- Purpose: join a fire nozzle to its outlet by hand, while the nozzle itself doesn't turn.
- Datum: the rear face of the nozzle's barrel, z = 0, positive toward its tip.
- Barrel: land of 99.84 mm from z = 0 to 16.5, then a 106 mm shoulder. At z = 8 the land has a half-round groove for 6 mm balls on a 100 mm circle. The balls are polyamide-imide, as steel would dent aluminium races.
- Outlet: male G 3 1/2 thread, 100.33 mm; its end stops at z = −3.2, and a 103 mm flange lies at z = −28.
- A gasket 102 mm across and 4 mm thick lies against the barrel's rear face.
- 16 bar pulls the joint apart with 13 kN.
- Gloved hands or a spanner turn it, in dirt and water.
- 300 needed yearly.

This ring must turn freely on the barrel and still hold 13 kN. The barrel's groove suggests the answer: a matching groove in the 100 mm bore, filled with 50 balls through a tapped 8 mm hole that a screw closes. Each ball then carries 13,000/50 = 260 N.

Behind the barrel a recess of 102.6 mm takes the gasket. The G 3 1/2 thread beyond it is 17 mm long and narrower than the gasket, so the gasket stays in when the nozzle is off.

It is turned from 6061 tube and hard anodised, since both thread and race rub. The body measures 117 mm, which leaves 5.5 mm of metal over the ball groove. Three milled lugs, 14 mm wide, reach out to 70.5 mm radius for a glove or spanner, with 8.5 mm fillets at their roots.

The model, in FreeCAD:

```python
"""Swivel coupling. The barrel's rear face, the brief's z = 0, lies at z = 135 here."""

import math
import FreeCAD as App
import Part
from FreeCAD import Vector

HOSE_THREAD = (100.33, 2.309)
SWIVEL_Z = 113
SWIVEL_END = 151
SWIVEL_R = 58.5
LUG_R = 71
LUG_W = 14
SWIVEL_RACE_Z = 143
SWIVEL_LAND_R = 50
SWIVEL_BALL_D = 6
BARREL_Z = 135
X = Vector(1, 0, 0)
Z = Vector(0, 0, 1)


def bore(d, start, way, depth):
    return Part.makeCylinder(d / 2, depth, start, way)


def race(radius, z, groove_r):
    return Part.makeTorus(radius, groove_r, Vector(0, 0, z))


def turned(outside, inside):
    """A plain turned piece from its outer and inner contours, both listed along +z."""
    points = [Vector(r, 0, z) for r, z in [*outside, *inside[::-1], outside[0]]]
    return Part.Face(Part.makePolygon(points)).revolve(Vector(0, 0, 0), Z, 360)


GASKET_R = 51
SWIVEL_OUTSIDE = [(SWIVEL_R - 2, SWIVEL_Z), (LUG_R - 2, SWIVEL_Z + 6), (LUG_R, SWIVEL_Z + 9), (LUG_R, SWIVEL_END - 6), (LUG_R - 2, SWIVEL_END - 4), (SWIVEL_R - 3, SWIVEL_END)]
SWIVEL_INSIDE = [(HOSE_THREAD[0] / 2 + 0.5, SWIVEL_Z), (HOSE_THREAD[0] / 2, SWIVEL_Z + 0.5), (HOSE_THREAD[0] / 2, BARREL_Z - 5), (GASKET_R + 0.3, BARREL_Z - 5),
                 (GASKET_R + 0.3, BARREL_Z), (SWIVEL_LAND_R, BARREL_Z), (SWIVEL_LAND_R, SWIVEL_END - 0.5), (SWIVEL_LAND_R + 0.5, SWIVEL_END)]
SWIVEL_RACE = (SWIVEL_LAND_R, SWIVEL_RACE_Z, SWIVEL_BALL_D / 2 + 0.03)


def swivel_outline():
    """The round body with three lugs, their outer corners rounded and their roots filleted."""
    root_r, corner_r = 8.5, 4
    side = LUG_W / 2
    tip = LUG_R - 0.5

    # Root fillet on the +y side of the lug that points along +x
    centre = Vector(math.sqrt((SWIVEL_R + root_r) ** 2 - (side + root_r) ** 2), side + root_r, 0)
    on_body = centre * (SWIVEL_R / (SWIVEL_R + root_r))
    on_lug = Vector(centre.x, side, 0)
    root_mid = centre + (on_body + on_lug - centre * 2).normalize() * root_r

    # Outer corner on the same side
    corner_start = Vector(tip - corner_r, side, 0)
    corner_mid = Vector(tip - corner_r + corner_r * math.sqrt(0.5), side - corner_r + corner_r * math.sqrt(0.5), 0)
    corner_end = Vector(tip, side - corner_r, 0)

    def opposite(p):
        return Vector(p.x, -p.y, 0)

    next_lug = App.Rotation(Z, 120).multVec(opposite(on_body))
    body_mid = Vector(SWIVEL_R * math.cos(math.radians(60)), SWIVEL_R * math.sin(math.radians(60)), 0)
    third = [
        Part.Arc(opposite(on_body), opposite(root_mid), opposite(on_lug)).toShape(),
        Part.LineSegment(opposite(on_lug), opposite(corner_start)).toShape(),
        Part.Arc(opposite(corner_start), opposite(corner_mid), opposite(corner_end)).toShape(),
        Part.LineSegment(opposite(corner_end), corner_end).toShape(),
        Part.Arc(corner_end, corner_mid, corner_start).toShape(),
        Part.LineSegment(corner_start, on_lug).toShape(),
        Part.Arc(on_lug, root_mid, on_body).toShape(),
        Part.Arc(on_body, body_mid, next_lug).toShape(),
    ]
    edges = [e.rotated(Vector(0, 0, 0), Z, angle) for angle in (0, 120, 240) for e in third]
    face = Part.Face(Part.Wire(edges))
    return face.translated(Vector(0, 0, SWIVEL_Z))


coupling = turned(SWIVEL_OUTSIDE, SWIVEL_INSIDE)
coupling = coupling.common(swivel_outline().extrude(Z * (SWIVEL_END - SWIVEL_Z))).removeSplitter()
coupling = coupling.cut(race(*SWIVEL_RACE)).removeSplitter()
coupling = coupling.cut(bore(8, Vector(0, 0, SWIVEL_RACE_Z), -X, LUG_R)).removeSplitter()

result = coupling
Part.show(result)
```
